Users of a pocket scale want to see that it still reads right. Supply a loose weight for this.

- Mass: 20 g, within 25 mg (OIML class M3).
- It stands on a flat steel pan, 90 x 114.5 mm, without tipping or scratching it.
- Fingers must lift it off straight, without pressing on the pan.
- It is handled often and mustn't rust or wear off its mass.
- 200,000 a year, each adjusted before it leaves the shop.

Steel puts 20 g into a small piece that is cheap to turn from bar. I choose free-cutting steel, 13 mm across and 21.3 mm high. Its volume is about 2,537 mm³, which at 7.85 g/cm³ makes 19.92 g; nickel plating against rust adds the last 0.08 g.

The body is a plain cylinder up to 15.6 mm. Above it, a 3 mm groove cuts in to a waist of 8.5 mm under an 11.5 mm knob, so two fingertips get under the knob and lift straight up.

The foot is flat and uses nearly the full diameter, for a steady stand. It is also where the mass is adjusted: each weight is weighed before plating and its foot ground, about 1 mg for each micron. Grinding only takes mass away, though, and a blank turned to the finished height has none to spare: a body turned 0.02 mm too thin is already 50 mg light, twice what is allowed. The blanks are therefore turned 0.2 mm longer at the foot, 21.5 mm in all, which leaves about 0.2 g to grind off, enough for a body 0.08 mm too thin. The ground edge is rounded again before the last weighing. The model shows the finished weight. Edges are rounded 0.6 mm, which spares the pan and leaves no corners to chip.

The model, in FreeCAD:

```python
"""Test weight, as finished. Its blank is turned 0.2 mm longer at the foot, which is then ground to mass."""

import FreeCAD as App
import Part
from FreeCAD import Vector

WEIGHT_D, WEIGHT_H, SHOULDER_H, KNOB_D, WAIST_D, WAIST_R, WEIGHT_EDGE = 13, 21.3, 15.6, 11.5, 8.5, 1.5, 0.6

r, knob, waist = WEIGHT_D / 2, KNOB_D / 2, WAIST_D / 2
shoulder = Vector(knob, 0, SHOULDER_H)
neck = Vector(knob, 0, SHOULDER_H + 2 * WAIST_R)
lower = Part.makePolygon([Vector(0, 0, 0), Vector(r, 0, 0), Vector(r, 0, SHOULDER_H), shoulder])
arc = Part.Arc(shoulder, Vector(waist, 0, SHOULDER_H + WAIST_R), neck).toShape()
upper = Part.makePolygon([neck, Vector(knob, 0, WEIGHT_H), Vector(0, 0, WEIGHT_H), Vector(0, 0, 0)])
profile = Part.Face(Part.Wire(lower.Edges + [arc] + upper.Edges))
weight = profile.revolve(Vector(0, 0, 0), Vector(0, 0, 1), 360)

circles = [e for e in weight.Edges if isinstance(e.Curve, Part.Circle)]
edges = [
    e
    for e in circles
    if e.Curve.Radius > knob + 0.1 or e.Curve.Radius > waist and e.Curve.Center.z > SHOULDER_H + WAIST_R
]
weight = weight.makeFillet(WEIGHT_EDGE, edges)

result = weight
Part.show(result)
```
